This part closes the rear of a 40 mm air cylinder and bolts to the machine. Datum: outer face z = 0 on the bore axis, port side y = -27.25.

- Barrel: 54.5 mm square, face at z = 15. Each side but the port side has two switch slots, 5.3 mm wide at the mouth and 15 mm apart, which run on through the cap. Its bore opens to 41.2 mm at 20° a side.
- Seal: O-ring 41.5 x 1.
- Two screws into the barrel at (-19,-19) and (19,19): head 11.7 x 8 mm, 9 mm shank for 4.5 mm, thread from 6 to 20 mm below the head. Barrel thread is 14 mm deep.
- Frame: M6 bolts at (19,-19) and (-19,19), 9 mm centring boss on the axis, 2 mm high.
- G1/8 fitting at x = 8, z = 8.2.
- Retracted piston: a buffer ring, 28 to 33.6 mm, lands at z = 15 with up to 5 kN. A 16 mm washer, an M8 nut and the rod's tail reach down to z = 7.5. Air must get inside the ring.

15 bar proof. 10,000 a year.

Everything but the outline is holes and rings seen from three sides. I mill it from a slice of 6061-T6 profile, then tumble and anodise it.

- **Pocket:** 22 mm wide, down to z = 5.5. The rod's tail clears it by 2 mm, and 3.4 mm of floor remains over the centring recess.
- **Air:** a 4 mm passage runs from the port into this pocket, so pressure acts inside the seated buffer ring.
- **Joint:** a conical pilot ring centres in the bore's lead-in with 0.1 mm of play. The O-ring groove outside it is 0.75 mm deep and squeezes the cord by a quarter.
- **Screws:** seats of 12 x 8.2 mm sink the heads by 0.2 mm. The 9.1 mm holes fit the shanks, so turning is limited to 0.05 / 26.9, or 0.1°.
- **Frame bolts:** M6 threads 10 mm long behind 9 mm counterbores.

The model, in CadQuery:

```python
"""End cap."""

from math import radians, sqrt, tan
import cadquery as cq

BODY_SIZE = 54.5
SIDE_FLAT = 17  # the left and right sides are flat this far from the middle, then curve in
SIDE_R = 22
CORNER_R = 1.5
EDGE_BREAK = 0.25
HOLE_SQUARE = 38  # ISO 21287, size TG
SLOT_PITCH = 15
SLOT_FLOOR = 22
NOTCH_MOUTH = 5.8  # wider than the 5.3 of the barrel's slots, which it continues
SLOT_LIP = 1.9
SLOT_UNDERCUT = 0.6
SLOT_R = 0.5
SLOT_FLOOR_R = 0.8
CAP_T = 15
BORE_MOUTH_D = 41.2  # of the lead-in at each end, wider than the piston's free lips
BORE_LEAD_ANGLE = 20
PILOT_D = 40.9  # at its foot; above that it is a cone, which centres in the bore's lead-in
PILOT_PLAY = 0.1
PILOT_INSIDE_D = 38  # leaves the squeezed buffer room to bulge
PILOT_H = 0.9
RING_GROOVE_D = 43.5
RING_GROOVE_DEPTH = 0.75
AIR_RECESS_D = 27
AIR_RECESS_DEPTH = 1
SCREW_SEAT_D = 12
SCREW_SEAT_DEPTH = 8.2
SCREW_HOLE_D = 9.1  # fits the flange screw's shank, so that the two screws clock the cap
LEAD_IN = 0.3
DRILL_POINT = 140
PORT_D = 9.728
PORT_CORE_D = 8.8
PORT_THREAD_DEPTH = 8
PORT_DEPTH = 9.5
PORT_OFFSET = 8
PORT_FROM_END = 8.2
PASSAGE_D = 4
NUT_POCKET_D = 22
NUT_POCKET_FLOOR = 5.5
REAR_PASSAGE_END = 3  # short of the middle plane
CENTRING_D = 9  # ISO 21287 centring recess
CENTRING_DEPTH = 2.1
MOUNT_D = 6  # ISO 21287 mounting thread M6
MOUNT_SEAT_DEPTH = 5
HOLE_CHAMFER = 0.2
HALF = HOLE_SQUARE / 2
RISING = [(-HALF, -HALF), (HALF, HALF)]  # screws into the barrel
FALLING = [(HALF, -HALF), (-HALF, HALF)]  # the frame's M6 bolts
PORT_FACE = -BODY_SIZE / 2
BORE_SLOPE = tan(radians(BORE_LEAD_ANGLE))
PILOT_FOOT = (BORE_MOUTH_D - PILOT_PLAY - PILOT_D) / 2 / BORE_SLOPE
PILOT_TOP_D = BORE_MOUTH_D - PILOT_PLAY - 2 * PILOT_H * BORE_SLOPE


def point_length(d):
    """Length of a drill's point."""
    return d / 2 / tan(radians(DRILL_POINT / 2))


def turned(points):
    """A closed half section (radius, height), revolved about Z."""
    return cq.Workplane("XZ").polyline(points).close().revolve(360, (0, 0, 0), (0, 1, 0))


def hole(*steps, lead=0, point=False):
    """A stepped hole down from z = 0: steps are (diameter, depth), with a chamfer at the mouth and a drill's point."""
    points, top = [(0, 0), (steps[0][0] / 2 + lead, 0)], lead
    for d, depth in steps:
        points += [(d / 2, -top), (d / 2, -depth)]
        top = depth
    points.append((0, -top - point * point_length(steps[-1][0])))
    return turned(list(dict.fromkeys(points)))


def outline(mouth):
    """The profile, as long as the cap: flat at the port side and the back, curved in at the sides, six slots."""
    half = BODY_SIZE / 2
    corner = half - SIDE_R + sqrt(SIDE_R**2 - (half - SIDE_FLAT) ** 2)
    narrow, wide = mouth / 2, mouth / 2 + SLOT_UNDERCUT
    flank = [(half + 1, narrow), (half - SLOT_LIP, narrow), (half - SLOT_LIP - SLOT_UNDERCUT, wide), (SLOT_FLOOR, wide)]
    body = (
        cq.Workplane("XY")
        .moveTo(-corner, -half)
        .lineTo(corner, -half)
        .radiusArc((half, -SIDE_FLAT), -SIDE_R)
        .lineTo(half, SIDE_FLAT)
        .radiusArc((corner, half), -SIDE_R)
        .lineTo(-corner, half)
        .radiusArc((-half, SIDE_FLAT), -SIDE_R)
        .lineTo(-half, -SIDE_FLAT)
        .radiusArc((-corner, -half), -SIDE_R)
        .close()
        .extrude(CAP_T)
        .edges("|Z")
        .filter(lambda e: abs(e.Center().y) > SIDE_FLAT + 1)
        .fillet(CORNER_R)
    )
    slot = cq.Workplane("XY").polyline(flank + [(x, -y) for x, y in reversed(flank)]).close().extrude(CAP_T)
    for side in (0, 90, 180):
        for y in (-SLOT_PITCH / 2, SLOT_PITCH / 2):
            body = body.cut(slot.translate((0, y, 0)).rotate((0, 0, 0), (0, 0, 1), side))

    def in_slot(e):
        return min(abs(e.Center().x), abs(e.Center().y)) < SIDE_FLAT - 1

    def on_floor(e):
        return max(abs(e.Center().x), abs(e.Center().y)) < SLOT_FLOOR + 0.1

    body = body.edges("|Z").filter(lambda e: in_slot(e) and not on_floor(e)).fillet(SLOT_R)
    return body.edges("|Z").filter(on_floor).fillet(SLOT_FLOOR_R)


def from_below(tool, places):
    """Holes that start on a face at z = 0 that looks down."""
    upward = tool.rotate((0, 0, 0), (1, 0, 0), 180).val()
    return cq.Workplane("XY").pushPoints(places).eachpoint(lambda loc: upward.moved(loc))


def on_port_side(tool, x, z):
    """A hole that starts on the port side and runs into the body."""
    return tool.rotate((0, 0, 0), (1, 0, 0), 90).translate((x, PORT_FACE, z))


def cap_body(passage_end):
    """The cap without its pocket and the frame's holes: pilot ring, O-ring groove, air recess, two screw seats, and the port with its passage.
    It lies on its outer face."""
    top, floor = CAP_T + PILOT_H, CAP_T - RING_GROOVE_DEPTH
    pilot, inside = PILOT_D / 2, PILOT_INSIDE_D / 2
    ring = turned([(inside, CAP_T), (pilot, CAP_T), (pilot, CAP_T + PILOT_FOOT), (PILOT_TOP_D / 2, top), (inside, top)])
    groove = turned([(pilot, floor), (RING_GROOVE_D / 2, floor), (RING_GROOVE_D / 2, CAP_T), (pilot, CAP_T)])
    screw_seat = hole((SCREW_SEAT_D, SCREW_SEAT_DEPTH), lead=HOLE_CHAMFER)
    screw_hole = hole((SCREW_HOLE_D, CAP_T - SCREW_SEAT_DEPTH), lead=HOLE_CHAMFER)
    port = hole((PORT_D, PORT_THREAD_DEPTH), (PORT_CORE_D, PORT_DEPTH), lead=HOLE_CHAMFER, point=True)
    passage = hole((PASSAGE_D, BODY_SIZE / 2 - passage_end), point=True)
    return (
        outline(NOTCH_MOUTH)
        .faces("<Z or >Z")
        .edges()
        .chamfer(EDGE_BREAK)
        .union(ring)
        .cut(groove)
        .cut(hole((AIR_RECESS_D, AIR_RECESS_DEPTH)).translate((0, 0, CAP_T)))
        .cut(from_below(screw_seat, RISING))
        .cut(from_below(screw_hole.translate((0, 0, -SCREW_SEAT_DEPTH)), RISING))
        .cut(on_port_side(port, PORT_OFFSET, PORT_FROM_END))
        .cut(on_port_side(passage, PORT_OFFSET, PORT_FROM_END))
    )


result = (
    cap_body(REAR_PASSAGE_END)
    .cut(hole((NUT_POCKET_D, CAP_T - NUT_POCKET_FLOOR)).translate((0, 0, CAP_T)))
    .cut(from_below(hole((CENTRING_D, CENTRING_DEPTH), lead=LEAD_IN), [(0, 0)]))
    .cut(from_below(hole((CENTRING_D, MOUNT_SEAT_DEPTH), (MOUNT_D, CAP_T), lead=LEAD_IN), FALLING))
)
```
